Two fittings share the bottom outlet of a 10 litre spray tank. This part carries both and closes the outlet. It must stay still while a union nut is tightened round it, so that hose and lead don't twist.

- The nut is M56 x 3, with a 44 mm opening underneath.
- Above lies a flat gasket, 52 mm outside and 44 inside, against the tank's neck.
- Hose fitting: an M16 stud with a 22 mm sealing washer below and a 22 mm round strainer screwed on above.
- Level sensor: an M8 stud with a 12 mm washer below and a 13 mm hexagon nut above.
- Both fittings must stay inside the 44 mm opening, with room between strainer and nut.
- The liquid stands about 200 mm above it: pesticide or fertiliser.
- One tank each; 300 a year.

The pressure is tiny, 200 mm of liquid or about 2 kPa, so sealing and fit decide the shape. A flat disc seals on both faces, and at 300 a year laser cutting from 3 mm sheet needs no tool. I use acetal sheet, a rigid plastic that won't rust.

The disc is 52 mm across. It covers the gasket and drops inside the nut's thread, and its rim rests on the nut's inner flange, 4 mm wide all round. The nut turns against this rim while the disc stays put.

The two holes sit off centre, at 8 mm one way for the hose fitting and 14 mm the other way for the sensor. The large washer then reaches 19 mm from the centre and the small one 20 mm, both inside the opening's 22 mm. Strainer and nut stay over 3 mm apart. Holes of 16.5 and 8.3 mm clear the studs, whose washers do the sealing.

CAD program (CadQuery, mm):

```python
"""Outlet plate."""

import cadquery as cq

OUTLET_PLATE_D = 52
OUTLET_PLATE_T = 3
ELBOW_X = -8
PROBE_X = 14

plate = cq.Workplane("XY").circle(OUTLET_PLATE_D / 2).extrude(OUTLET_PLATE_T)
for x, d in ((ELBOW_X, 16.5), (PROBE_X, 8.3)):
    plate = plate.cut(
        cq.Workplane("XY").center(x, 0).circle(d / 2).extrude(OUTLET_PLATE_T)
    )

result = plate
```
